The inner wall of a below-knee prosthetic socket, and the form over which its outer wall is laid.

- Datum: the socket's base plane, upward.
- Inside: one wearer's limb, from a scan. No two are alike.
- Under the limb's end: a foam cushion on the floor, 8 mm thick in the middle, with its rim at height 36.
- Outside: carbon laminate, laid by hand, wetted under vacuum and cured at 25 °C. It carries the wearer; this wall does not.
- Bottom: a steel cup with a round recess, 50 mm across at height 19.5 and 52 at height 21. Its rim is 54 across outside. The cup's hollow is filled level with putty.
- Inner side: a 10 mm air valve at height 48, and two 8 mm holes, 20 apart, at height 232 for a removable wedge.
- The brim rises in two wings beside the knee, to about 254 mm, and drops at the back.
- Light, smooth, and safe with sweat through a liner.
- 300 a year.

Every piece differs, so a mould or a carved model would serve once. I print the wall straight from the scan in PETG, which keeps its shape in a cure at 25 °C.

Since the laminate takes the load, the wall need only hold its form while fibre and vacuum press on it. It is 1.2 mm thick, two printed beads, and its floor 2.1 mm. It prints standing on that floor.

Empty, it can't bear the vacuum alone. Even with both ends held round, a PETG tube 100 mm across, 170 long and 1.2 thick buckles at about 0.05 MPa, and a full vacuum presses with 0.1. So a second bag lines the inside, open to the air and sealed to the outer bag at the brim, and the air presses equally on both sides. The three holes are plugged flush until the resin is hard.

- The bottom is a cone that drops 1.5 mm into the steel cup's recess, which centres the socket on the joint. The cone runs on into the limb's shape without a step. Only at the steel rim, which stands out past the cone, is a notch left, 1.1 mm wide and 1.7 high; a strand of glass roving fills it, so that the plies don't bridge it.
- The outside stays smooth for the first ply.
- The wall leaves 0.1 mm for the bond to the laminate.
- The brim's edge is slightly crowned.
- The valve's hole is 10.2 mm, and the wedge's two holes pass straight through the inner wing.

The part in CadQuery (millimetres):

```python
"""Socket. The smooth inner wall, which has the limb's shape and is the form for the laminate."""

from math import cos, pi, radians, sin
import cadquery as cq

SOCKET_ROWS = (
    (0, -28, 28, 28, 2, 2),
    (4, -32, 32, 32, 2, 2),
    (10, -34, 34, 34, 2, 2),
    (20, -35, 35, 35, 2, 2),
    (32, -37, 37, 37, 2, 2),
    (48, -41, 41, 41, 2, 2),
    (64, -49, 49, 45, 2.1, 2),
    (80, -52, 51, 48, 2.2, 2),
    (96, -53, 51, 49, 2.2, 2),
    (112, -51, 51, 50, 2.3, 2),
    (128, -48, 52, 50, 2.3, 1.9),
    (144, -46, 53, 50, 2.4, 1.9),
    (160, -45, 53, 50, 2.4, 1.9),
    (176, -48, 53, 51, 2.4, 1.9),
    (192, -54, 53, 52, 2.4, 1.9),
    (208, -53, 58, 52, 2.4, 2),
    (224, -52, 59, 51, 2.4, 2.1),
    (240, -52, 58, 49, 2.4, 2.2),
    (256, -51, 57, 47, 2.4, 2.2),
    (272, -50, 56, 46, 2.4, 2.2),
)
BRIM = (204, 204, 210, 223, 237, 248, 254, 255, 249, 231, 184, 180, 186)  # guide heights at even angles from the front to the back
BRIM_FROM_ROW = 10
KNEE_ROW = 15  # above the condyles the inner wing leans out as far as the outer one leans in, so the way in keeps the knee's width
LAMINATE_T, LAMINATE_END_T, END_ROW, TAPER_ROW = 2, 3.7, 4, 7.5  # the laminate thickens from TAPER_ROW down to END_ROW, where the limb's cup begins
SOCKET_WALL, SOCKET_FLOOR, SOCKET_SUNK = 1.2, 2.1, 1.5  # the inner wall, its floor, and how deep that lies in the anchor, which is the steel cup
SOCKET_CROWN = 0.25  # the inner wall's edge is crowned by one printed layer
BRAID_COLUMNS = 36
VALVE_ROW, VALVE_ANGLE, VALVE_SUNK = 5, 90, 0.8  # on the inner side, above the cushion
VALVE_D = 10
VALVE_STEM = 3.5
WEDGE_ANGLE, WEDGE_Z = 96, 232
WEDGE_HOLE_D = 8
WEDGE_SPACING = 20
ANCHOR_MOUTH_D = 52
ANCHOR_TOP = 21
BOND_LINE = 0.1
WING_T = LAMINATE_T + BOND_LINE + SOCKET_WALL
INNER_SIDE = [(row[3] if k <= KNEE_ROW else 2 * SOCKET_ROWS[KNEE_ROW][3] - row[3],) for k, row in enumerate(SOCKET_ROWS)]


def blend(rows, t, closed=False):
    """The row at t on the smooth curve that the guide rows pull along; an open curve ends in its first and last row."""
    k = int(t // 1) if closed else max(0, min(int(t), len(rows) - 2))
    f = t - k
    weights = ((1 - f) ** 3, 3 * f**3 - 6 * f**2 + 4, -3 * f**3 + 3 * f**2 + 3 * f + 1, f**3)
    if closed:
        near = [rows[(k + i) % len(rows)] for i in (-1, 0, 1, 2)]
    else:
        near = [[2 * a - b for a, b in zip(*rows[:2])], *rows, [2 * b - a for a, b in zip(*rows[-2:])]][k:k + 4]
    return [sum(w * v for w, v in zip(weights, column)) / 6 for column in zip(*near)]


def steps(start, end, count):
    return [start + (end - start) * k / count for k in range(count + 1)]


RING_ANGLES = steps(0, 360, 2 * BRAID_COLUMNS)


def oval(angle, a, b, fullness):
    """The point at that angle of an oval with half axes a and b; a fullness of 2 is an ellipse, more is squarer."""
    c, s = cos(radians(angle)), sin(radians(angle))
    r = (abs(c / a) ** fullness + abs(s / b) ** fullness) ** (-1 / fullness)
    return r * c, r * s


def ring(points, parameters):
    return cq.Wire.assembleEdges([cq.Edge.makeSpline([cq.Vector(p) for p in points], periodic=True, parameters=parameters)])


def loft_faces(rings):
    """The skin through the rings, without end caps."""
    return [face for face in cq.Solid.makeLoft(rings).Faces() if face.geomType() != "PLANE"]


def ease(t):
    t = min(max(t, 0), 1)
    return t * t * (3 - 2 * t)


def socket_point(angle, row, inset=0):
    """A point of the socket's outside, or one so far inside it; the angle counts from the front."""
    z, back, front, half, n_back, n_front = blend(SOCKET_ROWS, row)
    reach, fullness = (front, n_front) if cos(radians(angle)) >= 0 else (-back, n_back)
    if sin(radians(angle)) > 0:
        half = blend(INNER_SIDE, row)[0]
    return cq.Vector(*oval(angle, reach - inset, half - inset, fullness), z)


def socket_row(z):
    """Where that height lies among the rows."""
    row = 0
    for _ in range(60):
        row += (z - blend(SOCKET_ROWS, row)[0]) / 16
    return row


def brim_row(angle):
    guides = [(z,) for z in (*BRIM, *BRIM[-2:0:-1])]
    return socket_row(blend(guides, angle / 360 * len(guides), closed=True)[0] - LAMINATE_T / 2)


BRIM_ROWS = {angle: brim_row(angle) for angle in RING_ANGLES}


def bent_row(angle, row):
    """From BRIM_FROM_ROW up the socket's rings bend more and more, and one row further they have the brim's line."""
    return row if row <= BRIM_FROM_ROW else BRIM_FROM_ROW + (row - BRIM_FROM_ROW) * (BRIM_ROWS[angle] - BRIM_FROM_ROW)


def laminate_t(row):
    return LAMINATE_T + (LAMINATE_END_T - LAMINATE_T) * ease((TAPER_ROW - row) / (TAPER_ROW - END_ROW))


def socket_ring(row, inset=0, lift=0):
    return ring([socket_point(angle, bent_row(angle, row), inset) + cq.Vector(0, 0, lift) for angle in RING_ANGLES[:-1]], RING_ANGLES)


def cup_r(z, inset=0):
    """Radius of the laminate's conical inside between the anchor's mouth and END_ROW, or of a cone so far inside it."""
    top = socket_point(0, END_ROW, LAMINATE_END_T)
    return ANCHOR_MOUTH_D / 2 + (top.x - ANCHOR_MOUTH_D / 2) * (z - ANCHOR_TOP) / (top.z - ANCHOR_TOP) - inset


def cup_ring(z, inset=0):
    r = cup_r(z, inset)
    return ring([(*oval(angle, r, r, 2), z) for angle in RING_ANGLES[:-1]], RING_ANGLES)


def cup_skin(z, inset):
    """The laminate's inside, or a skin so far inside it: the floor at z, the cone, and the wall up to the brim."""
    rows = (*steps(END_ROW, BRIM_FROM_ROW, 12), *steps(BRIM_FROM_ROW, BRIM_FROM_ROW + 1, 12)[1:])
    floor, wall = cup_ring(z, inset), [socket_ring(row, laminate_t(row) + inset) for row in rows]
    return [cq.Face.makeFromWires(floor), *loft_faces([floor, wall[0]]), *loft_faces(wall)]


def round_brim(inset, wall, crown):
    return loft_faces([socket_ring(BRIM_FROM_ROW + 1, inset + wall / 2 * (1 - cos(a)), crown * sin(a)) for a in steps(0, pi, 6)])


def wall_plane(angle, row, sunk):
    """A plane along the socket's wall, so far under its outside; its y points up the wall and its z out of the socket."""
    around = socket_point(angle + 1, row) - socket_point(angle - 1, row)
    outward = around.cross(socket_point(angle, row + 0.05) - socket_point(angle, row - 0.05)).normalized()
    return cq.Plane(origin=socket_point(angle, row) - outward * sunk, xDir=around, normal=outward)


def valve_plane():
    return wall_plane(VALVE_ANGLE, VALVE_ROW, VALVE_SUNK)


def wedge_plane():
    return wall_plane(WEDGE_ANGLE, socket_row(WEDGE_Z), WING_T)


def wedge_holes():
    """Two holes through the inner wing."""
    return (
        cq.Workplane(wedge_plane())
        .rarray(WEDGE_SPACING, 1, 2, 1)
        .circle(WEDGE_HOLE_D / 2)
        .extrude(2 * WING_T, both=True)
    )


base = ANCHOR_TOP - SOCKET_SUNK
skin = cq.Shell.makeShell([
    *cup_skin(base, BOND_LINE),
    *round_brim(LAMINATE_T + BOND_LINE, SOCKET_WALL, SOCKET_CROWN),
    *cup_skin(base + SOCKET_FLOOR, BOND_LINE + SOCKET_WALL),
])
valve_hole = cq.Workplane(valve_plane()).circle(VALVE_D / 2 + BOND_LINE).extrude(2 * VALVE_STEM, both=True)
socket = cq.Workplane(obj=cq.Solid.makeSolid(skin).fix()).cut(valve_hole).cut(wedge_holes())

result = socket
```
